A robot's front suspension arm needs a firm end to its travel in both directions, before its damper runs out of stroke. The datum is the arm's pivot, a fixed 25 mm shaft. A 16 mm pin on the arm moves round it at 58 mm radius; at rest it stands ahead of the pivot and 2 mm below it. It must stop 18° above and 10° below that place, and run free between. Along the shaft, there are 19.7 mm between the arm's inner face and the coil-over's eye, but only 10.2 mm beside the coil-over's 35 mm spring seat, which begins 20 mm above the eye's middle. Driving onto a 50 mm step at 1 m/s may bring a blow estimated at 8.3 kN at the upper end. The yearly need is 20.

A flat plate with a curved slot stops the pin at both ends, so one laser-cut profile does the work of two stops. It is S355, 4.76 mm thick, and is welded to the fixed shaft through a 25.3 mm hole. It stands 4 mm from the arm's inner face, which leaves 1.5 mm to the spring seat.

The slot is 17.2 mm wide, which leaves the pin 0.6 mm on each side. Its ends are drawn in by the same 0.6 mm, so contact comes at exactly 18° and 10°. In the upper end the estimated blow bears on 16 × 4.76 mm, or 109 MPa.

The outline follows the loads: 11 mm of plate above the slot, where the hard blows land, 9 mm ahead of it, and 6 mm below, where the arm only drops back. Whether the plate takes the full blow without a set is still to be tested.

CAD program (CadQuery, mm):

```python
"""Stop quadrant, drawn flat with the pivot at the origin: -x is ahead and +y is up."""

import math
import cadquery as cq

MEDIUM = 4.76
SWING, FRONT_LIFT = 10, 18  # degrees that the pin moves down and up from rest
FRONT_PIVOT = (-142, 96)
SHOCK_LOW = (-200, 94)
SHAFT_D = 25
SLOT_PLAY = 0.6
PIN_SHOULDER = 16


def rounded(corners, thickness):
    """A plate through (x, y, radius) corners."""
    plate = cq.Workplane("XY").polyline([c[:2] for c in corners]).close().extrude(thickness)
    for x, y, r in corners:
        if r:
            plate = plate.edges(cq.selectors.NearestToPointSelector((x, y, thickness / 2))).fillet(r)
    return plate


def polar(radius, angle):
    """The point at a radius and an angle in degrees about the pivot."""
    return (radius * math.cos(math.radians(angle)), radius * math.sin(math.radians(angle)))


reach = math.dist(FRONT_PIVOT, SHOCK_LOW)
middle = math.degrees(math.atan2(SHOCK_LOW[1] - FRONT_PIVOT[1], SHOCK_LOW[0] - FRONT_PIVOT[0]))
play = math.degrees(SLOT_PLAY / reach)
start, end = middle - FRONT_LIFT + play, middle + SWING - play
inner = reach - PIN_SHOULDER / 2 - SLOT_PLAY
outer = reach + PIN_SHOULDER / 2 + SLOT_PLAY

shaft = cq.Workplane("XY").circle(SHAFT_D / 2 + 0.15).extrude(MEDIUM)
slot = (
    cq.Workplane("XY")
    .moveTo(*polar(inner, start))
    .threePointArc(polar(inner, (start + end) / 2), polar(inner, end))
    .tangentArcPoint(polar(outer, end), relative=False)
    .threePointArc(polar(outer, (start + end) / 2), polar(outer, start))
    .tangentArcPoint(polar(inner, start), relative=False)
    .close()
    .extrude(MEDIUM)
)

result = (
    rounded([(19, 19, 18), (-reach - 18, 40, 14), (-reach - 18, -26, 14), (-reach + 12, -26, 20), (19, -19, 18)], MEDIUM)
    .cut(shaft)
    .cut(slot)
)
```
